The output choke of our computer power supply is a wound ring that stands on edge on the circuit board. Sixteen stiff wire ends leave it at the bottom and must enter eight board holes together. I want a seat under the ring that holds the ends in that pattern and keeps the winding off the board's copper.

From the middle of the seat, the board holes lie in two rows at x ±5, each with the same wires:
- y -10: four of 1.0 mm
- y -2.5: one of 1.0 mm
- y 2.5: one of 0.7 mm
- y 10: two of 0.7 mm

The ring's axis runs along x. It is 15.7 mm wide, 31.5 mm across and pressed flat underneath, where it measures 31 mm to its top. Heat sink fins hang 37.5 mm above the board, and rectifier legs come to x -10.

The choke weighs about 55 g and sees road shocks of 5 g. The wires are soldered with the seat in place, and all voltages here are low. One per computer makes 200 a year.

Sixteen loose ends won't find eight holes by themselves, so this seat is a drilling pattern in sheet form: the ends are threaded through it first, and the choke then drops into the board as one piece.

I cut it from vulcanised fibre. Fibre insulates well enough at low voltage, and it doesn't melt when thick copper wires carry soldering heat into it. A flat plate with round holes needs no mould at 200 a year.

The holes follow the wires. Four 1.0 mm wires bundle to 2.4 mm and get 2.6 mm; two of 0.7 mm make 1.4 mm and get 1.8 mm; each single wire gets 1.3 mm.

The plate is 15 x 28 mm, which leaves 1.2 mm of fibre beside the largest holes and stays 2.5 mm short of the rectifier legs. At 1.6 mm thick it holds the winding clear of the copper, and the choke's top still stays 4.9 mm below the fins.

A 5 g shock pushes the choke with 0.055 x 9.81 x 5 = 2.7 N. Sideways, that acts at the ring's middle, 17 mm above the board, and tips it with 2.7 x 17 = 46 N mm. The choke's weight on half the seat's width holds back only 0.54 x 7.5 = 4 N mm, so the width alone doesn't keep it upright. The soldered wires do: the far row stands 12.5 mm from the edge it tips over, and its eight wires share 46 / 12.5 = 3.7 N. The choke is also varnished to the seat and the seat glued to the board, so that shaking doesn't work the solder joints.

The part in FreeCAD (millimetres):

```python
"""Choke base. Its holes hold the ends of the windings in the pattern of their pads."""

import FreeCAD as App
import Part
from FreeCAD import Vector

CHOKE_BASE, CHOKE_ROWS, CHOKE_PINS = (15, 28, 1.6), 10, [(-10, 2.6), (-2.5, 1.3), (2.5, 1.3), (10, 1.8)]  # y and hole: +5, -5, -12, +12 V


def choke_holes():
    holes = []
    for y, hole in CHOKE_PINS:
        for x in (-CHOKE_ROWS / 2, CHOKE_ROWS / 2):
            holes.append(Part.makeCylinder(hole / 2, CHOKE_BASE[2] + 2, Vector(x, y, -1)))
    return holes


length, width, height = CHOKE_BASE
base = Part.makeBox(length, width, height, Vector(-length / 2, -width / 2, 0))
corners = [e for e in base.Edges if abs(e.Length - height) < 1e-6]
base = base.makeFillet(1.5, corners)
base = base.cut(choke_holes())

result = base
Part.show(result)
```
